A drone motor's rotor turns on this shaft at up to 10,000 rpm. Taking the motor's mounting face as zero, it runs in two ball bearings with bores of 3.167 to 3.175 mm, at 0.3 to 3.9 mm and 19.1 to 22.7 mm. It must slide through both, since a press force would damage the balls.

The rotor cap is pressed on from 23.2 to 27 mm; its bore is 3.147 mm. A propeller adapter with a 3.18 mm bore, 12.5 mm deep, grips the shaft from 27.5 mm upward. Below the lower bearing, a DIN 6799 clip of size 2.3, 0.6 mm thick, has its upper face at -0.2 mm. A 0.5 mm shim washer lies between the clip and that bearing, and another between the upper bearing and the cap. The clip takes 5 N of upward thrust, and the torque is 0.11 N m. The motor is open to outdoor air, and 18,000 shafts are made a year.

One plain diameter serves all three fits, so the shaft needs no shoulder and can be ground centreless from end to end. I set it at 3.167 mm, the smallest bearing bore. It therefore always slides through the bearings, yet is 0.020 mm larger than the cap's bore and presses there.

Stainless 420 resists damp air and can be hardened for wear. Torsion is light: 16 x 110 / (π x 3.167³) = 18 MPa.

The length is 40.85 mm. That puts 11.5 mm of shaft in the adapter and leaves 1 mm free at the bottom of its bore. The clip's groove is 2.3 mm in diameter and 0.65 mm wide, 0.05 mm more than the clip, with 1 mm of shaft below it to back the lower flank. Both ends have 0.3 mm chamfers, which lead the shaft into bearings and cap. The ends and groove are turned before hardening, and grinding comes last.

CAD program (CadQuery, mm):

```python
"""Motor shaft. From the lower flank of the clip's groove."""

import cadquery as cq

MOTOR_H = 27
SHAFT_D, SHAFT_PROUD, SHAFT_TAIL = 3.167, 12, 1  # the 3.17 shaft is ground h6 from the smallest 1/8 inch bearing bore of ISO 492, so that it always slides
BEARING_W = 3.57
SHIM_T = 0.5
CLIP_GROOVE = 2.3
CLIP_T = 0.6
TUBE_TOP = 22.7
BEARING_Z = (0.3, TUBE_TOP - BEARING_W)
CLIP_Z = BEARING_Z[0] - SHIM_T - CLIP_T
SHAFT_L = MOTOR_H + SHAFT_PROUD - CLIP_Z + 0.05 + SHAFT_TAIL
EDGE = 0.3  # lead-in and broken edges

groove = cq.Workplane("XY").circle(SHAFT_D).circle(CLIP_GROOVE / 2).extrude(CLIP_T + 0.05)

result = (
    cq.Workplane("XY", origin=(0, 0, -SHAFT_TAIL))
    .circle(SHAFT_D / 2)
    .extrude(SHAFT_L)
    .edges("%CIRCLE")
    .chamfer(EDGE)
    .cut(groove)
)
```
